We need the undriven axle of a small rail cart, 10 a year. It joins two wheels so that they turn together.

Measure from the cart's middle plane. Two sealed ball bearings, 20 x 32 x 7 mm, have their middles at 253.5 mm on each side. Each wheel's hub runs from 268 to 298.7 mm, with a 20.1 mm bore and a keyway for a standard 6 mm key. A loose spacer tube on the axle fills the 11 mm between each bearing and its hub. The rail carries the wheel at 297 mm, with up to 160 N.

The wheels must not come off, yet they need a few tenths of a millimetre of end float. For service the axle must slide out of its bearings by hand. The bearings should not be tilted by more than about 5 minutes of arc. The greenhouse air is damp, but nothing is washed.

The wheel's load acts 43.5 mm outside the bearing, so the shaft bends with 160 x 43.5 = 7.0 N m. At 20 mm diameter that is only 9 MPa; stiffness decides. The slope at the bearings is 6,960 x 507 / (2 x 210,000 x 7,854) = 0.0011, or 3.7 minutes. A 15 mm shaft would tilt them by nearly 12.

C45 bar is sawn to 598 mm, the keyways are milled and the ends tapped. Grinding comes last, to 0.01 mm under 20, which gives a push fit in the bearings. Bare C45 rusts in damp air, and rust would lock the axle in its bearings. It is therefore greased all over, except in the end threads, before it goes in, and again whenever it is drawn out. The threads stay clean and dry, because the screws that hold the wheels go in with medium thread locker, which doesn't hold on grease.

A keyway 20 mm long and 3.5 mm deep lies at 284 mm on each side, inside the hub. The ends stand at 299 mm, 0.3 mm beyond the hubs. A washer under an M5 screw therefore seats on the axle and leaves the wheel its float. The M5 threads are 12 mm deep, and a 0.3 mm chamfer leads the ends into the bearings.

CAD program (OpenSCAD, mm):

```openscad
/* Front axle. */

$fn = 96;

AXLE_D = 20;
AXLE_END = 299;
AXLE_CHAMFER = 0.3;  // the wheels' load tilts it by less than 4 minutes in its bearings
AXLE_KEY = [6, 3.5];
KEY_L = 20;
WHEEL_X = 268;
WHEEL_KEY_X = WHEEL_X + 16;
PITCH = 0.8;  // M5
TAP_DRILL = 4.2;
SHAFT_PUSH = 0.01;  // the axle is greased all over but for its end threads, so that rust can't lock this fit
eps = 0.01;


module bore(d, depth) {
    translate([0, 0, -depth])
        cylinder(d = d, h = depth + eps);
}


// A blind metric thread, drilled three pitches deeper.
module tapped(d, depth) {
    bore(d, depth);
    bore(TAP_DRILL, depth + 3 * PITCH);
}


module make_key(key) {
    linear_extrude(key[0])
        hull()
            for (x = [-1, 1] * (KEY_L - key[0]) / 2)
                translate([x, 0])
                    circle(d = key[0]);
}


module shaft(r, end, c) {
    rotate([0, 90, 0])
        rotate_extrude()
            polygon([
                [0, -end], [r - c, -end], [r, -end + c],
                [r, end - c], [r - c, end], [0, end]
            ]);
}


AXLE_KEYS = [-WHEEL_KEY_X, WHEEL_KEY_X];
AXLE_KEY_Z = AXLE_D / 2 - AXLE_KEY[1];
AXLE_THREAD = 12;

difference() {
    shaft((AXLE_D - SHAFT_PUSH) / 2, AXLE_END, AXLE_CHAMFER);
    for (x = AXLE_KEYS)
        translate([x, 0, AXLE_KEY_Z])
            make_key(AXLE_KEY);
    for (side = [0, 1])
        mirror([side, 0, 0])
            translate([AXLE_END, 0, 0])
                rotate([0, 90, 0])
                    tapped(5, AXLE_THREAD);
}
```
